The tool of a covered slide sits on a plate that spans the fixed cover. Heights are from the plate's seat.
- Seats: two carriage wings, 30 mm along the travel, outer edges at ±35 mm. M2.5 threads on 22.5 × 64 mm (travel × width); 2.5 mm dowels at (−6.4, −32) and (6.4, 32) mm, standing 4.5 mm high.
- Cover: 55 mm wide, flanges at 3 mm, arch 38 mm wide rising to 7.5 mm. It stands still.
- Tool: M3 on 28 × 46 mm, entering up to 8 mm; 3 mm dowels at ±23 mm across.
- A sensor flag, 7.5 mm wide and 2 mm thick, leaves at one side, top face at 3.7 mm. Its hole, for an M2.5 screw from below, is at (0, −32) mm.
- Load: 30 kg; 250 N thrust, 1,070 N at peak.
- Tool face no higher than 15 mm.
- 600 a year; tools are changed often.

Height is scarce and the tool face must be flat, so the plate is milled from 6061-T6, 35 × 70 × 12 mm. An arched relief follows the cover at 0.7 mm and leaves 3.8 mm over the crown. With 300 N in the middle of the 59 mm span, the stress is 300 × 59 / 4 / (35 × 3.8² / 6) = 53 MPa.

At the tool screws the plate is 8.3 mm thick, so a screw entering by 8 mm does not touch the cover. The tool's dowel holes are blind, 6 mm deep, so no pin can drop through.

One carriage dowel enters a round hole, the other a slot pointing at it, which forgives errors in their spacing. The M2.5 heads lie 0.2 mm below the face. A groove 7.8 mm wide keeps the flag from turning, so one screw holds it; it runs to both sides, so the flag fits either.

CAD program (FreeCAD, mm):

```python
"""Bridge plate. x runs along the travel; the plate's seat is at z = 48 (SADDLE_TOP), not at z = 0."""

import math
import FreeCAD as App
import Part
from FreeCAD import Vector

THREADS = {2.5: (0.45, 2.05, 2.9, 5), 3: (0.5, 2.5, 3.4, 6), 4: (0.7, 3.3, 4.5, 7.5)}
DRILL_POINT = 140
MOUTH = 0.3  # lead-in of holes
EDGE = 0.3  # broken edges
SLOT_FLOAT, SLOT_PLAY, SLOT_DEEP = 0.2, 0.02, 5  # the second dowel of a pair enters a slot: room either way along it, play across it
REAM_STOCK, REAM_RUN_OUT = 0.1, 0.8  # the drill before a reamer is so much smaller, and goes so much deeper
COVER_Z = 51
ARCH_W, ARCH_RISE = 38, 4.5
ARCH_R = (ARCH_W**2 / 4 + ARCH_RISE**2) / (2 * ARCH_RISE)
ARCH_Z = COVER_Z + ARCH_RISE - ARCH_R  # centre of the arch
SADDLE_TOP = 48
BRIDGE_L, BRIDGE_W, BRIDGE_TOP, LEG_W = 35, 70, 60, 5.5
BRIDGE_GAP = 0.7  # over the cover
RELIEF_Z = COVER_Z + BRIDGE_GAP
BRIDGE_SCREWS_X, BRIDGE_SCREWS_Y, BRIDGE_SINK = 22.5, 64, 2.7
BRIDGE_DOWEL_D, BRIDGE_DOWEL_X = 2.5, 6.4
TOOL_HOLES_X, TOOL_HOLES_Y, TOOL_MOUTH, TOOL_DOWEL_D = 28, 46, 0.5, 3  # tool face: four M3, which screws may enter by 8, and two dowel holes H7
TOOL_DOWEL_DEEP = 6  # blind, so that no pin drops onto the cover
FLAG_W = 7.5
FLAG_PLAY = 0.3
SIDES = (-1, 1)


def row(count, pitch, middle=0):
    return [middle + (i - (count - 1) / 2) * pitch for i in range(count)]


def grid(first, second, middle=(0, 0)):
    return [(middle[0] + a * first / 2, middle[1] + b * second / 2) for a, b in ((-1, -1), (1, -1), (1, 1), (-1, 1))]


BRIDGE_SCREWS = grid(BRIDGE_SCREWS_X, BRIDGE_SCREWS_Y)
BRIDGE_DOWELS = [(s * BRIDGE_DOWEL_X, s * BRIDGE_SCREWS_Y / 2) for s in SIDES]
FLAG_HOLES = [(0, y) for y in row(2, BRIDGE_SCREWS_Y)]
TOOL_HOLES = grid(TOOL_HOLES_X, TOOL_HOLES_Y)
TOOL_DOWELS = [(0, y) for y in row(2, TOOL_HOLES_Y)]


def hole(part, places, d, depth, mouth=MOUTH, point=False):
    """The part with a hole from its top at each place, with its lead-in."""
    bottom = BRIDGE_TOP - depth
    part = part.cut([Part.makeCylinder(d / 2, depth, Vector(x, y, bottom)) for x, y in places])
    if mouth:
        part = part.cut([Part.makeCone(d / 2, d / 2 + mouth, mouth, Vector(x, y, BRIDGE_TOP - mouth)) for x, y in places])
    if point:
        tip = d / 2 / math.tan(math.radians(DRILL_POINT / 2))
        part = part.cut([Part.makeCone(0, d / 2, tip, Vector(x, y, bottom - tip)) for x, y in places])
    return part


def blind_reamed_hole(part, places, d, depth, mouth=MOUTH):
    part = hole(part, places, d, depth, mouth)
    return hole(part, places, round(d - REAM_STOCK, 1), depth + REAM_RUN_OUT, 0, point=True)


def screw_hole(part, places, size, depth, sink=0):
    """A clearance hole, counterbored by sink."""
    clear, bore = THREADS[size][2:]
    part = hole(part, places, clear, depth, 0 if sink else MOUTH)
    if sink:
        part = hole(part, places, bore, sink, 0.2)
    return part


def dowel_slot(d, pair):
    """The outline of the slot for the second dowel of a pair; it points at the first."""
    (u0, v0), (u1, v1) = pair
    a, r = SLOT_FLOAT, (d + SLOT_PLAY) / 2
    outline = Part.Wire([
        Part.LineSegment(Vector(-a, -r, 0), Vector(a, -r, 0)).toShape(),
        Part.Arc(Vector(a, -r, 0), Vector(a + r, 0, 0), Vector(a, r, 0)).toShape(),
        Part.LineSegment(Vector(a, r, 0), Vector(-a, r, 0)).toShape(),
        Part.Arc(Vector(-a, r, 0), Vector(-a - r, 0, 0), Vector(-a, -r, 0)).toShape(),
    ])
    face = Part.Face(outline)
    angle = math.degrees(math.atan2(v1 - v0, u1 - u0))
    face.Placement = App.Placement(Vector(u1, v1, 0), App.Rotation(Vector(0, 0, 1), angle))
    return face


def arch(offset, z):
    """Three points (y, z) of an arc that runs at an offset from the cover's arch, down to the height z."""
    half = math.sqrt((ARCH_R + offset) ** 2 - (z - ARCH_Z) ** 2)
    return (half, z), (0, ARCH_Z + ARCH_R + offset), (-half, z)


height, crown = BRIDGE_TOP - SADDLE_TOP, arch(BRIDGE_GAP, RELIEF_Z)
bridge = Part.makeBox(BRIDGE_L, BRIDGE_W, height, Vector(-BRIDGE_L / 2, -BRIDGE_W / 2, SADDLE_TOP))
bridge = bridge.makeChamfer(EDGE, [e for e in bridge.Edges if e.CenterOfMass.z > BRIDGE_TOP - 0.01])

relief_w, flag_slot = BRIDGE_W - 2 * LEG_W, FLAG_W + FLAG_PLAY
bridge = bridge.cut(Part.makeBox(BRIDGE_L, relief_w, height, Vector(-BRIDGE_L / 2, -relief_w / 2, RELIEF_Z - height)))
bridge = bridge.cut(Part.makeBox(flag_slot, BRIDGE_W, height, Vector(-flag_slot / 2, -BRIDGE_W / 2, RELIEF_Z - height)))  # takes the flag on either side

points = [Vector(-BRIDGE_L / 2, y, z) for y, z in crown]
segment = Part.Wire([Part.Arc(*points).toShape(), Part.LineSegment(points[2], points[0]).toShape()])
bridge = bridge.cut(Part.Face(segment).extrude(Vector(BRIDGE_L, 0, 0))).removeSplitter()

bridge = screw_hole(bridge, BRIDGE_SCREWS, 2.5, height, BRIDGE_SINK)
bridge = hole(bridge, TOOL_HOLES, 3, height, TOOL_MOUTH)
bridge = hole(bridge, FLAG_HOLES, 2.5, height, TOOL_MOUTH)
bridge = blind_reamed_hole(bridge, TOOL_DOWELS, TOOL_DOWEL_D, TOOL_DOWEL_DEEP, 0.1)
bridge = hole(bridge, BRIDGE_DOWELS, BRIDGE_DOWEL_D, height, 0.1)

# lead-in of the first dowel's hole, from the seat
bridge = bridge.cut(Part.makeCone(BRIDGE_DOWEL_D / 2 + MOUTH, BRIDGE_DOWEL_D / 2, MOUTH, Vector(*BRIDGE_DOWELS[0], SADDLE_TOP)))

# slot for the second dowel, with its lead-in
slot = dowel_slot(BRIDGE_DOWEL_D, BRIDGE_DOWELS).translated(Vector(0, 0, SADDLE_TOP))
bridge = bridge.cut(slot.extrude(Vector(0, 0, SLOT_DEEP))).removeSplitter()
slot_middle = Vector(*BRIDGE_DOWELS[1], SADDLE_TOP)
slot_rim = [
    e for e in bridge.Edges
    if abs(e.CenterOfMass.z - SADDLE_TOP) < 0.01 and e.CenterOfMass.distanceToPoint(slot_middle) < 2
]
bridge = bridge.makeChamfer(MOUTH, slot_rim)

result = bridge
Part.show(result)
```
